Beside each track sprocket, a plain wheel carries one corded band of the rubber belt. We use 240 a year.

The sprocket's teeth work on a pitch circle of 121.3 mm radius. The belt's cords lie 7 mm from its inner face and must run on that same circle, or clips and teeth drift out of step.

Measured from the belt's middle, guide lugs reach out to 24 mm, the wheel's seat is at 27.5 mm, and the wheel may extend to 48 mm. The band itself covers 11 to 100 mm. The wheel centres on a 64 mm hub and is clamped by six M10 bolts on a 94 mm circle.

At peak it takes 2.5 kN from the belt. It turns slowly in grit and water, and low mass is welcome.

The cords decide the size: 121.3 − 7 = 114.3 mm radius, so that belt and teeth keep one pitch.

I laser-cut the wheel from 15 mm 5052 aluminium. The belt presses on it with about 2,500 / (15 × 228.6) = 0.7 MPa, so neither a wider rim nor steel is needed. From the seat at 27.5 mm it reaches 42.5 mm, inside the space allowed.

Six lightening holes of 45 mm sit on a 153 mm circle, halfway between the bolts. They leave 15.3 mm of rim and 14.8 mm to the nearest bolt hole. The bore is 64.4 mm for an easy fit on the hub, and the 11 mm bolt holes are drilled. The plate is the same from both faces, so it fits on either side of the sprocket.

The model, in CadQuery:

```python
"""Side wheel. Its seat lies on z = 0, 27.5 mm from the belt's middle, and z points away from that middle."""

import math
import cadquery as cq

PITCH = 63.5
TEETH = 12
PITCH_R = round(TEETH * PITCH / (2 * math.pi), 1)  # the sprocket's pitch circle
BELT_T = 14  # cords, rods and drive clips lie in its middle, where the pitch is measured
WHEEL_R = PITCH_R - BELT_T / 2  # side wheels and idlers carry the cords on the pitch circle
DISC_T = 15
HUB_D = 64
PILOT_PLAY = 0.4
HUB_PCD, HUB_BOLTS, LIGHT_PCD, LIGHT_D, LIGHT_HOLES = 94, 6, 153, 45, 6
THREAD = {3: (0.5, 2.5, 3.4), 5: (0.8, 4.2, 5.5), 6: (1, 5, 6.6), 8: (1.25, 6.8, 9), 10: (1.5, 8.5, 11), 12: (1.75, 10.2, 13.5)}


def clear(d):
    """Radius of the clearance hole for a screw."""
    return THREAD[d][2] / 2


wheel = (
    cq.Workplane("XY")
    .circle(WHEEL_R)
    .circle((HUB_D + PILOT_PLAY) / 2)
    .polarArray(LIGHT_PCD / 2, 30, 360, LIGHT_HOLES)
    .circle(LIGHT_D / 2)
    .polarArray(HUB_PCD / 2, 0, 360, HUB_BOLTS)
    .circle(clear(10))
    .extrude(DISC_T)
)

result = wheel
```
